When a hand chain hoist lowers, its hand wheel backs off along a shaft thread of 8 mm lead, and a stop on the shaft's end must halt it by rotation after about 30°, before its hub can screw itself fast with the brake open. The stop sits against the end of the 18 mm thread, on a hexagon 12 mm across flats and 4.5 mm long, under an M10 castle nut; measured from that shoulder, the wheel's hub ends 2.5 mm inboard with the brake shut, and a dog, whose 13 mm wide flank is centred 30 mm out along the stop, reaches 4 mm outboard. A hand pull of 450 N at 80 mm radius puts 1.2 kN on the stop, its angle must be adjustable in steps of 30° as the discs wear, and 3,000 are needed a year.

A flat plate with one arm does this job, so it is laser cut from 5 mm C45; the hexagon is then broached and the piece quenched and tempered to stand the dog's blows.

The thickness is 0.5 mm more than the hexagon's length, so the nut clamps the washer and not the shaft.

A hexagon alone would set the arm in steps of 60°. Here it is skewed 15° to the arm, so turning the washer over shifts the arm by 30° and halves the step.

The arm reaches 35 mm from the axis and so covers most of the dog's width. It is 14 mm wide: 1.2 kN about 16 mm out from its root gives 19 N m, or roughly 120 MPa. The round part is 26 mm across, which leaves 6 mm of steel outside the hexagon's corners.

After 30° the wheel has moved 8 × 30 / 360 = 0.67 mm, so its hub is still 1.8 mm away.

CAD program (FreeCAD, mm):

```python
"""Check washer. Its arm stops the hand wheel by the flank of the dog, so the wheel can't screw itself fast with the brake open."""

import math

import FreeCAD as App
import Part
from FreeCAD import Vector

WASHER_T = 5
WASHER_D = 26
ARM_L, ARM_W, ARM_SKEW, SHAFT_HEX = 35, 14, 15, 12


def washer_hole():
    """Skewed to the arm, so that with the washer either way up the back-off is set in steps of 30 degrees."""
    radius = (SHAFT_HEX / 2 + 0.05) / math.cos(math.radians(30))
    angles = [math.radians(ARM_SKEW + 60 * i) for i in range(6)]
    points = [Vector(radius * math.cos(a), radius * math.sin(a), 0) for a in angles]
    hexagon = Part.Face(Part.makePolygon(points + points[:1]))
    return hexagon.extrude(Vector(0, 0, WASHER_T))


def washer_blank():
    disc = Part.makeCylinder(WASHER_D / 2, WASHER_T)
    arm = Part.makeBox(ARM_L, ARM_W, WASHER_T, Vector(0, -ARM_W / 2, 0))
    blank = disc.fuse(arm).removeSplitter()
    upright = [e for e in blank.Edges if e.BoundBox.ZLength > WASHER_T / 2]
    return blank.makeFillet(3, upright)


washer = washer_blank().cut(washer_hole())

result = washer
Part.show(result)
```
